A lineman clamps a bare line wire, copper or aluminium, 3 to 8 mm across, into a terminal on top of a bushing. You design the piece that draws the wire in.

The terminal is a short horizontal barrel. From the bushing's axis, its front end, with a vee across it for the wire, is 12 mm ahead; its back face is 13 mm behind. A 10.5 mm bore runs through the back half and opens, 8.2 mm behind the axis, into a slot 11.5 wide. The slot is open upward and forward, and its floor is 12 mm below the barrel's axis.

On the back face go a 2.2 mm spring washer and an M10 nut, 8.4 high, tightened to 17 N m. Loosened but still on its thread, your piece must move 9 mm forward to take the wire. It carries 25 A in all weathers. Yearly need: 800.

At 17 N m an M10 thread pulls with about 17 / (0.2 x 0.01) = 8.5 kN. Over 58 mm² that is 147 MPa, so I want a strong, conductive bar: hard-drawn phosphor bronze, tinned so that it suits copper and aluminium wire.

The head is a 22 mm ball in one piece with the shank, turned and milled from 30 mm bar. Behind its jaw, two flats bring it to 11 mm; in the 11.5 slot they stop it turning while the nut is tightened. Without a wire, the ball seats in the mouth of the bore, which ends its travel.

An 8.5 mm cross hole takes the thickest wire. The metal beside it totals some 138 mm², more than twice the thread, so the eye isn't the weak place.

Thin wire is, if the eye is no wider than the slot: it pulls the wire in and shears it at both edges. A 3 mm wire has 14 mm² there, so 8.5 kN means 600 MPa, and copper gives way near 200; the ball seats only some 2 mm later, too late to save it. Less torque spares the wire, but the nut gets 17 N m.

So a jaw 24 mm wide runs across the front of the eye, and the hole's front wall runs on through it as a trough. It presses the wire straight onto the terminal's cheeks, 6.25 mm on each side of the slot, instead of drawing it in between them. The jaw is a wedge with the vee's own slope, and stays some 0.5 mm clear of it when the ball seats.

A 3 mm wire now flattens and isn't cut. Hard-drawn aluminium yields near 165 MPa, so it spreads to 8500 / 165 / 12.5 = 4.1 mm wide and some 1.7 mm thick; copper spreads less. The ball seats only when some 1.2 mm is left, so the jaw keeps its grip. Deburring rounds the ends of the trough, so that they don't notch the wire.

Each end of the jaw carries 4.25 kN, centred 3.4 mm out from the flat. That is 14 N m on a section modulus of some 75 mm³, or 190 MPa, which the hard-drawn bronze bears.

The shank ends 39 mm from the eye's centre. Pushed 9 mm forward, it still fills the nut and the washer, which stands about 5 mm high when loose, and shows about 2 mm. The thread is 26 long and starts inside the barrel's back face.

CAD program (build123d, mm):

```python
"""Eyebolt. A ball on a threaded shank; its two flats keep it from turning in the terminal.

A jaw across its front presses the wire onto the terminal's cheeks, so that thin wire isn't sheared in the slot.

The origin is the eye's centre, 1.5 mm ahead of the bushing's axis when the ball is seated; +X points forward, Z up.
"""

from build123d import *

UP = (Align.CENTER, Align.CENTER, Align.MIN)
EYE = (8.5, 22, 11)
JAW = (24, 2.5, 13, 7.7)  # width; place of the wedge's tip and front, and half its height there
EYEBOLT_L = 39
flats = True

with BuildPart() as eyebolt:
    with Locations(Rot(0, -90, 0)):
        Cylinder(10 / 2, EYEBOLT_L, align=UP)
        chamfer(eyebolt.edges().sort_by(Axis.X)[0], 1)
        Sphere(EYE[1] / 2)
    if flats:
        Box(2 * EYEBOLT_L, EYE[2], 2 * EYE[1], mode=Mode.INTERSECT)
        with BuildSketch(Plane.XZ):  # the jaw, which fits the terminal's vee; the hole cuts its trough
            Polygon((JAW[1], 0), (JAW[2], -JAW[3]), (JAW[2], JAW[3]), align=None)
        extrude(amount=JAW[0] / 2, both=True)
        with Locations(Rot(90, 0, 0)):
            Hole(EYE[0] / 2)

result = eyebolt.part
```
